Design the hollow corner that joins a robot's elbow joint to its forearm tube. Origin: where the elbow axis (z) crosses the tube's axis (x).

- Joint face: at z = 56, 116 mm across. The joint's flange brings a 92 mm pilot, 6 mm long, and ten M4 screws on a 102 mm circle that need 9.5 mm of thread, the first at 18° from x. It also needs a 3 mm dowel at x = 51, and an M3 lock screw from the -x side, 3.5 mm below the face; the joint's gear is greased through that screw's hole.
- Tube: 75 mm outside, starting at x = 66, bored to 71 mm for 23 mm. It is bonded on and secured by a 3 mm cross dowel from below at x = 77.

Four wires are threaded through from face to tube. The worst load is 280 N m about z, when a brake catches. Indoor use, with a smooth outside that people may touch. 1,500 a year.

The inside turns a corner and is wider than its mouths, so no steel core could be drawn out. At 1,500 a year I cast it in A356 in a permanent die round a sand core, which also gives the wires a clear path.

Walls are 4 mm. Under the joint face a ring about 14 mm thick at the screws takes the ten blind threads, whose drill points end 11.5 mm down. The pilot bore is 6.5 mm deep.

The spigot is machined to 70.9 mm, leaving 0.05 mm a side for the adhesive, and is 22 mm long. Its bore is 62 mm. At that section 280 N m gives 280,000 / 14,500 = 19 MPa, which the casting bears easily.

Inside, the spigot's bore widens at 45° until it meets the screw ring. The tight throat is therefore solid, and the sand core has no thin fin there to break. Face and spigot carry 2.2 mm of stock for milling, and the outside is painted.

The part in FreeCAD (millimetres):

```python
"""Elbow bend."""

import FreeCAD as App
import Part
from FreeCAD import Vector
from math import cos, radians, sin, tan

WRIST_OFFSET = 109.15  # axis 5 beside axis 1
EDGE = 0.4  # lead-in chamfer
BOND = 0.1  # seats bonded with epoxy, off the shaft
PITCH = {2: 0.4, 3: 0.5, 4: 0.7, 5: 0.8, 6: 1}
GREASE_SPOT, GREASE_SINK, GREASE_BACK = 6, 0.4, 3.5  # M3 grease hole, behind each mating face
PILOT_DEPTH = 6.5
DOWEL = 3
DOWEL_L = 6
DOWEL_OUT = 2
DOWEL_HOLE = DOWEL_L - DOWEL_OUT + 0.5


class Joint:
    """The sizes of one joint."""

    def __init__(self, port_d, port, output, pilot, screw, port_screws, bolt_circle, port_thread):
        self.port_d = port_d
        self.port = port
        self.output = output
        self.pilot = pilot
        self.screw = screw
        self.port_screws = port_screws
        self.bolt_circle = bolt_circle
        self.port_thread = port_thread


LARGE = Joint(port_d=116, port=70.5, output=65.2, pilot=92,
              screw=4, port_screws=10, bolt_circle=102, port_thread=9.5)
SMALL = Joint(port_d=75, port=46, output=48.65, pilot=56,
              screw=3, port_screws=8, bolt_circle=64, port_thread=6)
FORE_TUBE = 75
FORE_WALL = 2.5
SPIGOT = 22
TUBE_SEAT = 0.5
CROSS_PIN = SPIGOT / 2  # a flush dowel clocks and keeps each spigot; it is pressed in while the epoxy is wet
FORE_STEP = LARGE.port + LARGE.output - WRIST_OFFSET + SMALL.port + SMALL.output
BEND_RISE = FORE_STEP - LARGE.output  # the bend's face above the forearm's centre line
BEND_RUN, BEND_WALL, BEND_RING, BEND_STOCK = 66, 4, 13, 2.2
X_AXIS = Vector(1, 0, 0)
Z_AXIS = Vector(0, 0, 1)


def polar(r, angle):
    return r * cos(radians(angle)), r * sin(radians(angle))


def spaced(count):
    """Angles of an even pattern that straddles the x axis."""
    return [(k + 0.5) * 360 / count for k in range(count)]


def on_circle(d, angles):
    return [polar(d / 2, a) for a in angles]


def lean(height, angle):
    return abs(height) * tan(radians(angle))


def chamfered(corners):
    """A closed outline of (x, z); a third number breaks that corner by so much."""
    points = []
    for before, here, after in zip(corners[-1:] + corners, corners, corners[1:] + corners[:1]):
        corner = Vector(here[0], 0, here[1])
        if len(here) == 2:
            points.append(corner)
            continue
        for other in (before, after):
            side = Vector(other[0], 0, other[1]) - corner
            points.append(corner + side * (here[2] / side.Length))
    return points


def turned(corners, axis=Z_AXIS):
    points = chamfered(corners)
    return Part.Face(Part.makePolygon(points + points[:1])).revolve(Vector(0, 0, 0), axis, 360)


def grease_hole(j):
    seat = Vector(GREASE_SINK - j.port_d / 2, 0, BEND_RISE - GREASE_BACK)
    through = (j.port_d - j.pilot) / 2 + 1
    return [Part.makeCylinder(1.5, through, seat, X_AXIS),
            Part.makeCylinder(GREASE_SPOT / 2, 5, seat, -X_AXIS)]


def dowel_hole(j):
    """For the guide dowel, in the mating face."""
    return Part.makeCylinder(DOWEL / 2, DOWEL_HOLE, Vector(j.bolt_circle / 2, 0, BEND_RISE - DOWEL_HOLE))


def drill_depth(d, thread):
    """Depth of the tap drill's full diameter under a blind thread."""
    return thread + 2 * PITCH[d]


def tapped_hole(d, thread):
    """A blind thread from z = 0 down, with the tap drill's run-out and its 140 degree point."""
    r, deep = (d - PITCH[d]) / 2, drill_depth(d, thread)
    return turned([(0, 0), (d / 2, 0), (d / 2, -thread), (r, -thread), (r, -deep), (0, -deep - lean(r, 20))])


BEND_ROWS = [((58, BEND_RISE + BEND_STOCK), (-58, BEND_RISE + BEND_STOCK)), ((58, 52.5), (-57.3, 40)), ((58, 47), (-50, 13)), ((58.6, 42.5), (-30, -16)),
             ((60.3, 39.2), (3, -34.5)), ((63.5, 37.7), (37, -38)), ((BEND_RUN + 2, FORE_TUBE / 2), (BEND_RUN + 1, -FORE_TUBE / 2))]
BEND_SPIGOT = FORE_TUBE - 2 * (FORE_WALL - TUBE_SEAT) - BOND
BEND_BORE = 62
BEND_TAPER = 16  # that bore widens at 45 degrees until it runs into the screw ring, so the throat is solid


def bend_loft(inset):
    wires = []
    for throat, back in BEND_ROWS:
        a, b = Vector(throat[0], 0, throat[1]), Vector(back[0], 0, back[1])
        wire = Part.Wire([Part.makeCircle((a - b).Length / 2 - inset)])
        wire.Placement = App.Placement((a + b) * 0.5, App.Rotation(X_AXIS, a - b))
        wires.append(wire)
    return Part.makeLoft(wires, True, False, False, 8)


tip = BEND_RUN + SPIGOT


def bend_skin():
    room = Part.makeBox(BEND_RUN + 100, 200, BEND_RISE + 100, Vector(-100, -100, -100))
    spigot = turned([(BEND_RUN, 0), (BEND_RUN, BEND_SPIGOT / 2), (tip, BEND_SPIGOT / 2, EDGE), (tip, 0)], X_AXIS)
    return bend_loft(0).common(room).fuse(spigot)


def bend_core():
    """The sand core with the spigot's print; it leaves a ring for the ten threads."""
    bore = LARGE.pilot / 2 - BEND_STOCK
    ring = turned([(bore, BEND_RISE + 5), (bore, BEND_RISE - BEND_RING, 3), (LARGE.port_d / 2, BEND_RISE - BEND_RING - 3), (LARGE.port_d / 2, BEND_RISE + 5)])
    neck = BEND_RUN - 4
    throat = turned([(BEND_RUN + 5, 0), (neck, 0), (neck, BEND_BORE / 2), (neck - BEND_TAPER, BEND_BORE / 2 + BEND_TAPER),
                     (neck - BEND_TAPER, LARGE.port_d / 2), (BEND_RUN + 5, LARGE.port_d / 2)], X_AXIS)
    spigot_print = Part.makeCylinder(BEND_BORE / 2, tip + 25 - neck, Vector(neck, 0, 0), X_AXIS)
    return bend_loft(BEND_WALL).cut(ring).cut(throat).fuse(spigot_print)


bend = bend_skin().cut(bend_core())
bend = bend.cut(Part.makeCylinder(LARGE.pilot / 2, PILOT_DEPTH, Vector(0, 0, BEND_RISE - PILOT_DEPTH)))
thread = tapped_hole(LARGE.screw, LARGE.port_thread)
for x, y in on_circle(LARGE.bolt_circle, spaced(LARGE.port_screws)):
    bend = bend.cut(thread.translated(Vector(x, y, BEND_RISE)))
bend = bend.cut(dowel_hole(LARGE))
for hole in grease_hole(LARGE):
    bend = bend.cut(hole)
bend = bend.cut(Part.makeCylinder(DOWEL / 2, FORE_TUBE / 2, Vector(BEND_RUN + CROSS_PIN, 0, -FORE_TUBE / 2)))

result = bend
Part.show(result)
```
